- Front side of the suction channel in a floor robot's curved squeegee, and the backing for its front rubber blade.
- Datum: the floor, and the centre of the blade's arc.
- The channel's roof has its underside 34 mm over the floor. Its front edge is an arc of 518 mm radius, and the wall is fixed under it for good.
- The channel runs 47° to each side of the middle.
- The blade lies against the wall's hollow side. A strap 19 mm high holds it with five M4 screws, 24 mm over the floor, at 0°, ±21° and ±42°.
- The channel is under up to 10 kPa of suction. Dirty water and grit pass through it.
- 150 a year.

The blade needs a smooth curved seat, and the roof gives its radius. I cut a strip of 4 mm mild steel, about 853 mm long, roll it to 518 mm on the hollow side and weld it flush with the roof's edge. The welded beam is then zinc plated as a whole, which protects the seams too.

The wall is 20 mm high, from the roof down to 14 mm over the floor. The strap covers 14.5 to 33.5 mm, so it always presses the rubber against steel. A shorter wall would leave the strap's lower edge bending the blade over nothing; a taller one would come nearer to the grit on the floor.

Full suction pulls on the wall with 0.01 N/mm² × 853 × 20 mm = 171 N, spread along a continuous joint, which is little. The 4 mm thickness is there for the M4 threads: nearly six turns, without nuts inside the channel to catch dirt. They are tapped after welding.

The model, in CadQuery:

```python
"""Front wall. The origin is on the floor, 108 mm behind the centre of the blade's arc; +y points to the robot's nose."""

from math import cos, radians, sin
import cadquery as cq

FRONT_CY = 108
FRONT_R = 518
BEAM_T = 4
BEAM_FOOT = 14
BEAM_TOP = 40
ROOF_T = 6
FRONT_END = 47
STRAP_Z = 24
FRONT_SCREWS = (-42, -21, 0, 21, 42)


def round_tail(angle, r, z=0, cy=0):
    """A place on a circle round (0, cy), facing outward; the angle counts from the tail."""
    s, c = sin(radians(angle)), cos(radians(angle))
    return cq.Plane(origin=(r * s, cy - r * c, z), xDir=(c, s, 0), normal=(s, -c, 0))


def bore(body, d, places, depth=12):
    """Holes along the z axis of each place, depth to either side of it."""
    for place in places:
        body = body.cut(cq.Workplane(place).circle(d / 2).extrude(depth, both=True))
    return body


def arc_band(r0, r1, end, z=0, cy=0):
    """A ring's sector between two radii, end degrees to each side of the tail."""
    s, c = sin(radians(end)), cos(radians(end))
    return (
        cq.Workplane("XY", origin=(0, cy, z))
        .moveTo(-r0 * s, -r0 * c)
        .threePointArc((0, -r0), (r0 * s, -r0 * c))
        .lineTo(r1 * s, -r1 * c)
        .threePointArc((0, -r1), (-r1 * s, -r1 * c))
        .close()
    )


wall = arc_band(FRONT_R, FRONT_R + BEAM_T, FRONT_END, BEAM_FOOT, FRONT_CY).extrude(BEAM_TOP - ROOF_T - BEAM_FOOT)
wall = bore(wall, 4, [round_tail(a, FRONT_R, STRAP_Z, FRONT_CY) for a in FRONT_SCREWS])

result = wall
```
